- The floor of a stone saw's control console. It ties the sheet-metal housing to the post that it stands on.
- Datum: the middle of the housing's lower front edge; x to the right, y to the rear.
- Housing: side walls with inner faces at x = ±283, 150 deep and 570 high, welded on. Its front leans back by 8 degrees.
- Under it: a sheet tray, then the post, 100 in diameter, centred at x 50, y 110. The post has four M8 threads on a 76 circle, the first at 47 degrees from x, and a cable way of 40.
- Terminal strip on top: two M5 screws at x -195, y 62 and 118.
- Load: someone pushes the top of the housing rearward with 300 N. It should give only a few millimetres.
- 120 a year, indoors, in damp air.

A push of 300 N at 570 mm puts 171 N m into the post. The thin side walls can deliver it only by twisting this floor, so its stiffness in twist decides the thickness.

The post is off centre, and the nearer wall, 233 mm away, takes about 101 N m. A plate 10 mm thick and 142 deep then turns by 0.0065 rad, and the top of the housing moves about 3.7 mm. At 6 mm thick it would move 17 mm. Stress is no issue: about 22 MPa in shear.

So it is a flat S235 plate, 566 x 142 x 10, cut to fit between the side walls and welded to them. It starts 8 mm behind the front edge, clear of the leaning face. Four 9 mm holes take the post's screws and a 40 mm hole passes the cable. The strip's M5 threads are tapped straight into the plate and masked when the console is powder-coated.

The model, in CadQuery:

```python
"""Console base. Welded between the shell's sides, it takes a push on the screen down into the post"""

import cadquery as cq

CLEAR = {3: 3.4, 4: 4.5, 5: 5.5, 6: 6.6, 8: 9, 10: 11, 12: 13.5}
SHEET = 2

CONSOLE_TURN = -10
CONSOLE = (570, 150, 570)
CONSOLE_TERMINALS, CONSOLE_TERMINALS_AT = (140, 40, 40), (-195, 90)
POST_AT = (50, 110)
POST_CIRCLE = 76
POST_BORE = 40
CONSOLE_BASE = 10
ARM_SKEW = 8


def unit_ears(size, at=(0, 0)):
    """Two screws for a unit such as the terminal strip."""
    return [(at[0], at[1] + y) for y in (-size[1] / 2 - 8, size[1] / 2 + 8)]


base = (
    cq.Workplane("XY")
    .center(0, (8 + CONSOLE[1]) / 2)
    .rect(CONSOLE[0] - 2 * SHEET, CONSOLE[1] - 8)
    .extrude(CONSOLE_BASE)
    .faces(">Z")
    .workplane(origin=(*POST_AT, 0))
    .polarArray(POST_CIRCLE / 2, 45 - ARM_SKEW - CONSOLE_TURN, 360, 4)
    .hole(CLEAR[8])
    .faces(">Z")
    .workplane(origin=(*POST_AT, 0))
    .hole(POST_BORE)
    .faces(">Z")
    .workplane(origin=(0, 0, 0))
    .pushPoints(unit_ears(CONSOLE_TERMINALS, CONSOLE_TERMINALS_AT))
    .hole(5)
)

result = base
```
